A tall antenna rod on top of a satellite needs a stay part of the way up, so that it does not sway at launch. The rod is live at radio frequency, and the cover beside it is earthed metal.

Take the satellite's axis and the top of the cover's shoulder as datums. The shoulder is a flat ring from radius 213 to 236 mm, rounded off to 240 mm, and free for 25° to each side of the rod. The rod is 10 mm in diameter, passes the shoulder's height at radius 370 mm and leans in 8°. It must come off again for service, upward with its cage.

Allow 25 N at the rod in any direction, which covers its own weight at 20 g. The stay works in vacuum and full sun. Each satellite has four such rods, so we need 64 a year.

Because the rod is live, the stay must insulate: phenolic laminate, routed from 3 mm sheet. Sixty-four flat pieces a year need no tool beyond a cutter.

The root lies on the shoulder from radius 216 mm and is bonded there. It is 118 mm wide out to the cover's edge, which gives the bond its area and holds the rod sideways. From there the blade tapers to 17 mm at the tip, as the bending moment falls. With 25 N up or down at the rod, the root sees 25 × 134 = 3,350 N mm on a section 115 mm wide and 3 mm thick, about 19 MPa.

The tip ends at 368 mm in a round notch of 11.6 mm diameter, centred on the rod. That leaves 0.8 mm round the rod, enough for its 8° lean through the thickness. The rod is lashed into the open notch, so cutting the twine frees it. The blade's sides give the twine no hold: each closes in by 20° toward the tip, so a lashing round them slips off and nothing takes the 25 N outward. The twine therefore passes through two 4 mm holes, at 356 mm from the axis and 6 mm to each side of the centreline. They leave 18 mm of width there, and 25 × 14 = 350 N mm gives about 13 MPa, less than at the root. The blade is painted except where it is bonded.

The model, in CadQuery:

```python
"""Blade. An insulating stay: its notched tip is lashed to an outer rod."""

from math import radians, sqrt, tan
import cadquery as cq

COVER_R = 240
COVER_SHOULDER_Z = 1449
BLADE_T, BLADE_W, BLADE_ROOT, BLADE_NOSE, BLADE_NOTCH = 3, 118, 216, 17, 11.6
LASHING_R, LASHING_V, LASHING_HOLE = 356, 6, 4  # the twine passes through two holes behind the notch
OUTER_R = 379
OUTER_KNEE_Z = 1385
OUTER_LEAN = 8
BLADE_TIP = OUTER_R - (COVER_SHOULDER_Z - OUTER_KNEE_Z) * tan(radians(OUTER_LEAN))


edge = sqrt(COVER_R**2 - (BLADE_W / 2) ** 2)
blade = (
    cq.Workplane("XY")
    .polyline([
        (BLADE_ROOT, -BLADE_W / 2),
        (edge, -BLADE_W / 2),
        (BLADE_TIP - 2, -BLADE_NOSE / 2),
        (BLADE_TIP - 2, BLADE_NOSE / 2),
        (edge, BLADE_W / 2),
        (BLADE_ROOT, BLADE_W / 2),
    ])
    .close()
    .extrude(BLADE_T)
    .pushPoints([(BLADE_TIP, 0)])
    .circle(BLADE_NOTCH / 2)
    .cutThruAll()
    .pushPoints([(LASHING_R, way * LASHING_V) for way in (-1, 1)])
    .circle(LASHING_HOLE / 2)
    .cutThruAll()
)

result = blade
```
